- Keeps a ball bearing's outer ring in its seat at the rear end of a robot's forearm.
- Datum: the forearm's machined rear face and the bearing's axis. The outer ring is 100 mm across and lies level with that face.
- A gear's shaft, 79 mm in diameter at this point, turns inside.
- Four M6 threads, 14 mm deep, on a 120 mm circle.
- The gear's web runs 27 mm behind the face. A hex key comes through holes in it.
- Spur gears give no steady thrust; the ring is loaded mainly when shafts are pushed or drawn in assembly.
- It sits in grease. One per robot, 200 a year.

With no steady thrust, a flat ring is enough. Its 88 mm bore overlaps the bearing's outer ring by 6 mm all round and clears the turning shaft by 4.5 mm.

The outside is 140 mm, which leaves 6.7 mm of metal beyond each 6.6 mm screw hole. At 4 mm thick it stays stiff between the screws, and with M6 heads on top it takes up 10 of the 27 mm in front of the gear.

Nothing here needs turning: the bearing's seat does the centring, and the ring only presses. So it is laser-cut from S235 plate, bore and holes in one go, tumbled to take off the burr that could get into the grease, and zinc-plated.

CAD program (CadQuery, mm):

```python
"""Bearing retainer."""

import math
import cadquery as cq

CLEARANCE = {3: 3.4, 4: 4.5, 5: 5.5, 6: 6.6, 8: 9, 10: 11, 12: 13.5, 16: 17.5}


def polar(r, angle):
    return r * math.cos(math.radians(angle)), r * math.sin(math.radians(angle))


def bolt_circle(r, count, first=0):
    return [polar(r, first + 360 * k / count) for k in range(count)]


RETAINER, RETAINER_SCREWS = (140, 88, 4), bolt_circle(60, 4, 45)
thick = RETAINER[2]

result = (
    cq.Workplane("XY")
    .circle(RETAINER[0] / 2)
    .circle(RETAINER[1] / 2)
    .extrude(thick)
    .cut(
        cq.Workplane("XY")
        .pushPoints(RETAINER_SCREWS)
        .circle(CLEARANCE[6] / 2)
        .extrude(thick)
    )
)
```
